A positioner's tilting head hangs between two arms on short pins. Design the piece that holds a pin on the head, 160 a year.

Datum: the tilt axis, and the long edge of the head plate as y 0, outward positive. The plate is 30 mm thick, from 15 to 45 mm above the axis. A notch in its edge over the axis, 72 mm long and 6 mm deep, lets a boring tool run out. A 12 mm side wall stands against the same edge below it and will be cut to suit you. At y 65 a shim and a thrust washer, up to 70 mm across, bear on your outer face.

The pin is 49.95 mm and enters 61 mm deep. A countersunk M10 × 40 screw, 40 mm in from the outer face, locks it from above; its tip should end 5 mm from the axis. The table turns overhead, 110 mm above the axis.

The arm presses on the pin 22 mm outside your face, with 42 kN in work and 64 kN if the cylinder stalls.

An overhung pin levers in its seat, so length matters most. With 58 mm bearing and the load 52 mm from the seat's middle, the edge pressure is 64,000 / (50 × 58) × (1 + 6 × 52 / 58) = 141 MPa. S355 in plate 100 mm thick yields at about 315, and it welds to the head plate.

The block is flame-cut from thick plate and milled. It is 100 mm high with its top flush with the head plate, which leaves 30 mm of steel under the bore as far as y 42, and 19 mm in the boss beyond. At the root it is 210 mm long for the welds, and it tapers to 96 at y 42. From there an 88 mm round boss runs out to y 65 and gives the washer a full face.

The locking screw's hole is countersunk in the top face, 45 mm above the axis, so a 40 mm screw ends where it should. The 50 mm bore is finished in line with its partner after welding.

CAD program (build123d, mm):

```python
"""Pivot block. Z runs up from its underside, 55 mm below the tilt axis; Y runs outward from the head plate's edge."""

from build123d import *

SIDE_Y = 343
PIN_D = 50
LOCK_D = 10
LOCK_IN = 40
LEAD_IN = 1
HEAD_HALF = 290
HEAD_SIDE_T = 12
HEAD_TOP = 45
HEAD_IN = HEAD_HALF - HEAD_SIDE_T
BLOCK_LENGTH, BLOCK_FACE, BLOCK_H, BLOCK_SHOULDER, BLOCK_BOSS_D = 210, 96, 100, 42, 88
BLOCK_DEPTH = SIDE_Y - HEAD_IN  # its boss carries the pin right up to the shim and washer
CLEAR = {4: 4.5, 5: 5.5, 6: 6.6, 8: 9, 10: 11, 12: 13.5}  # ISO 273
CONE_D = {6: 13.44, 10: 22.4}  # countersinks for ISO 10642
UP = (Align.CENTER, Align.CENTER, Align.MIN)


def turned_section(points):
    """Half the section of a round piece, as (diameter, z)."""
    with BuildSketch(Plane.XZ) as section:
        with BuildLine():
            Polyline(*[(d / 2, z) for d, z in points], close=True)
        make_face()
    return section.sketch


def seat(d, z0, z1):
    """The room of a bored seat with a lead-in at both ends."""
    with BuildPart() as room:
        revolve(turned_section([(0, z0), (d + 2 * LEAD_IN, z0), (d, z0 + LEAD_IN), (d, z1 - LEAD_IN), (d + 2 * LEAD_IN, z1), (0, z1)]), Axis.Z)
    return room.part


def lock_hole(r):
    """The room of a pivot pin's cross screw, in a seat about the origin whose outside lies at z = r."""
    clear, cone = CLEAR[LOCK_D], CONE_D[LOCK_D]
    with BuildPart() as room:
        revolve(turned_section([(0, r), (cone, r), (clear, r - (cone - clear) / 2), (clear, 0), (0, 0)]), Axis.Z)
    return room.part


def block_outline(blank_depth=None):
    """X along the head, Y outward from the side plate's inner face; the blank runs on straight, for the boss."""
    half = [(BLOCK_LENGTH / 2, 0), (BLOCK_LENGTH / 2, HEAD_SIDE_T), (BLOCK_FACE / 2, BLOCK_SHOULDER)]
    if blank_depth:
        half.append((BLOCK_FACE / 2, blank_depth))
    with BuildSketch() as outline:
        Polygon(*half, *[(-x, y) for x, y in reversed(half)], align=None)
    return outline.sketch


with BuildPart() as block:
    extrude(block_outline(), BLOCK_H, dir=(0, 0, 1))
    with Locations(Plane(origin=(0, 0, BLOCK_H - HEAD_TOP), z_dir=(0, 1, 0))):
        Cylinder(BLOCK_BOSS_D / 2, BLOCK_DEPTH, align=UP)
        add(seat(PIN_D, 0, BLOCK_DEPTH), mode=Mode.SUBTRACT)
    with Locations((0, BLOCK_DEPTH - LOCK_IN, BLOCK_H - HEAD_TOP)):
        add(lock_hole(HEAD_TOP), mode=Mode.SUBTRACT)

result = block.part
```
